A floor-standing industrial robot needs a housing behind its base, where the leads from the drive cabinet plug in and the internal cables start. It mounts on the base's vertical rear face, 300 mm wide and 158 high, over a cable duct 236 wide that runs from 22 to 136 above the floor. That face has four M10 threads, 134 either side of centre, at 45 and 120 above the floor. Its own rear is closed by a flat panel 600 wide, 162 high and 3 thick, standing on floor level; a foam gasket 3 mm thick seals it. The panel has eight holes for M6 screws, 90 and 270 either side of centre, 9 mm from its top and bottom edges. Sockets, battery and a circuit board reach up to 24 mm in from the panel, and the cables must turn behind them. The panel may stand at most 140 mm behind the base. An M6 earth terminal is needed inside, and four M8 threads on the roof for a later cable guard, 74 mm behind the base, at 62 and 280 either side of centre, the inner pair seated 9 mm higher than the outer. Expect dust, coolant and knocks from trucks. We need 300 a year.

The box has to be stiff at floor level and flat enough to seal a long panel. Ductile iron, sand-cast, gives thick walls, floor, window and earth boss in one piece, and 300 a year pays for the pattern. Both faces are then milled, and so is the underside, flat and 2 mm above the floor. Left rough, with its rear edge at floor level, it would have no gap, and a sand casting this size can be a millimetre or more out: the box would then touch down first and hold the base's foot off the floor. The cut still leaves 4 mm of iron under the lower M6 threads. The panel's designer is asked to take 2 mm off its lower edge as well, or it touches down in the box's place; its lower holes are then 7 mm from that edge.

A depth of 120 mm stays inside the 140 allowed. Behind the 24 mm of sockets and battery it leaves about 80 mm to the 14 mm floor for turning cables. The window, 232 by 106, sits just inside the duct's outline.

The side walls are 22 mm thick at the mouth. The outer 14 mm is a land on which the panel bears, with eight M6 threads in it. Inside that, a 2 mm rebate holds the 3 mm foam, so tightening squeezes it by a third and no further. Walls taper by 1 to 1.5° so that pattern and core draw. Four counterbored M10 holes fix the box to the base from inside, out of reach of knocks.

The part in CadQuery (millimetres):

```python
"""Connector box."""

import math
import cadquery as cq

PITCH = {2.5: 0.45, 3: 0.5, 4: 0.7, 5: 0.8, 6: 1, 8: 1.25, 10: 1.5, 12: 1.75, 16: 2, 20: 2.5}
DRILL_POINT = 140
TAP_RUN_OUT = 2.5


def front(x, y=0, z=0):
    return cq.Plane((x, y, z), (0, 1, 0), (1, 0, 0))


def rear(x, y=0, z=0):
    return cq.Plane((x, y, z), (0, -1, 0), (-1, 0, 0))


def top(z, x=0, y=0):
    return cq.Plane((x, y, z), (1, 0, 0), (0, 0, 1))


def grid(us, vs):
    return [(u, v) for u in us for v in vs]


def box(u0, u1, v0, v1, corner=0):
    return [(u0, v0, corner), (u1, v0, corner), (u1, v1, corner), (u0, v1, corner)]


def both_sides(half):
    """An outline that is symmetric about its second axis, from its right half."""
    return [*half, *((-p[0], *p[1:]) for p in reversed(half) if p[0])]


DUCT_HALF = 150
BOX_DEPTH, BOX_HALF, BOX_TOP, BOX_WALL, BOX_FLOOR = 120, 300, 162, 22, 14
BOX_RIB, BOX_ROOF_SCREW = 9, -74  # four screws blank the threads for a cable guard
BOX_UNDER = 2  # height of the milled underside, so that only the base stands on the floor
BOX_BOLTS = grid((-134, 134), (45, 120))
GASKET_LAND = 14
GASKET_SEAT = 2
BOX_WINDOW = (116, 28, 134)
BOX_EARTH = (-134, 82)
EARTH_BOSS = 7
PANEL_SCREWS = grid((-270, -90, 90, 270), (9, BOX_TOP - 9))
BOX_HOLES = {
    "base": dict(plane=rear(-BOX_FLOOR), points=BOX_BOLTS, d=11, depth=BOX_FLOOR + 1, sunk=(20, 2)),
    "earth": dict(plane=rear(-BOX_FLOOR - EARTH_BOSS), points=[BOX_EARTH], d=6, depth=15, kind="tap", sunk=(20, 2)),
    "roof": dict(plane=top(BOX_TOP), points=grid((BOX_ROOF_SCREW,), (-280, 280)), d=8, depth=16, kind="tap", sunk=(16, 2)),
    "ribs": dict(plane=top(BOX_TOP + BOX_RIB), points=grid((BOX_ROOF_SCREW,), (-62, 62)), d=8, depth=16, kind="tap", sunk=(16, 2)),
    "panel": dict(plane=rear(-BOX_DEPTH), points=PANEL_SCREWS, d=6, depth=13, kind="tap")}


def outline(points):
    """A polygon; a corner's third number rounds it."""
    corners = [p[:2] for p in points]
    sketch = cq.Sketch().polygon([*corners, corners[0]])
    for u, v, size in points:
        if size:
            sketch = sketch.reset().vertices(cq.selectors.NearestToPointSelector((u, v, 0))).fillet(size)
    return sketch.reset()


def slab(shape, plane, amount, draft=0):
    """Extrudes an outline from a plane."""
    return cq.Workplane(plane).placeSketch(outline(shape)).extrude(amount, taper=draft)


def core_drill(d, depth, kind):
    """Size and full depth of the drill that opens a hole."""
    if kind == "tap":
        return round(d - PITCH[d] + 0.01, 1), depth + TAP_RUN_OUT * PITCH[d]
    return d, depth


def drill(plane, points, d, depth, kind="drill", sunk=None):
    """The tools for a pattern of holes, with their counterbores and drill points."""
    core, deep = core_drill(d, depth, kind)
    mouth = [(sunk[0] / 2, 0), (sunk[0] / 2, -sunk[1]), (d / 2, -sunk[1])] if sunk else [(d / 2, 0)]
    step = [(d / 2, -depth), (core / 2, -depth)]
    point = [(core / 2, -deep), (0, -deep - core / 2 / math.tan(math.radians(DRILL_POINT / 2)))]
    section = list(dict.fromkeys([(0, 0), *mouth, *step, *point]))
    tool = cq.Workplane("XZ").polyline(section).close().revolve(360, (0, 0, 0), (0, 1, 0)).val()
    return cq.Workplane(plane).pushPoints(points).eachpoint(lambda loc: tool.moved(loc), True)


def box_mouth(wall):
    return box(wall - BOX_HALF, BOX_HALF - wall, wall + 1, BOX_TOP - wall - 1, 34 - wall)


def box_window():
    half, sill, head = BOX_WINDOW
    return box(-half, half, sill, head, 16)


def box_skin():
    # the lower edge leaves metal to mill off the underside; the draft takes 2 of these 3
    skin = slab(both_sides([(BOX_HALF + 18, BOX_UNDER - 3, 4), (BOX_HALF + 18, 13, 4), (BOX_HALF, 13, 4), (BOX_HALF, BOX_TOP, 8),
                            (82, BOX_TOP, 3), (80, BOX_TOP + BOX_RIB, 4), (44, BOX_TOP + BOX_RIB, 4), (42, BOX_TOP, 3)]),
                front(-BOX_DEPTH), BOX_DEPTH - 2, draft=1)
    return skin.union(slab(box(-DUCT_HALF, DUCT_HALF, 6, BOX_TOP - 6, 8), front(-4), 4, draft=2))


def box_room():
    boss = (
        cq.Workplane("XY", origin=(-BOX_FLOOR, -BOX_EARTH[0], BOX_EARTH[1]))
        .polyline([(1, 0), (1, 9), (-EARTH_BOSS, 8), (-EARTH_BOSS, 0)])
        .close()
        .revolve(360, (0, 0, 0), (1, 0, 0))
    )
    return (
        slab(box_mouth(BOX_WALL), front(-BOX_DEPTH - 10), BOX_DEPTH + 10 - BOX_FLOOR, draft=1.5)
        .faces(">X").edges().fillet(5)
        .union(slab(box_window(), front(-BOX_FLOOR - 2), BOX_FLOOR + 12, draft=2))
        .cut(boss)
    )


part = (
    box_skin()
    .cut(box_room())
    .cut(slab(box_mouth(GASKET_LAND), front(-BOX_DEPTH), GASKET_SEAT))
    .cut(slab(box(-BOX_HALF - 20, BOX_HALF + 20, -5, BOX_UNDER), front(-BOX_DEPTH), BOX_DEPTH))  # mills the underside
)
for holes in BOX_HOLES.values():
    part = part.cut(drill(**holes))

result = part
```
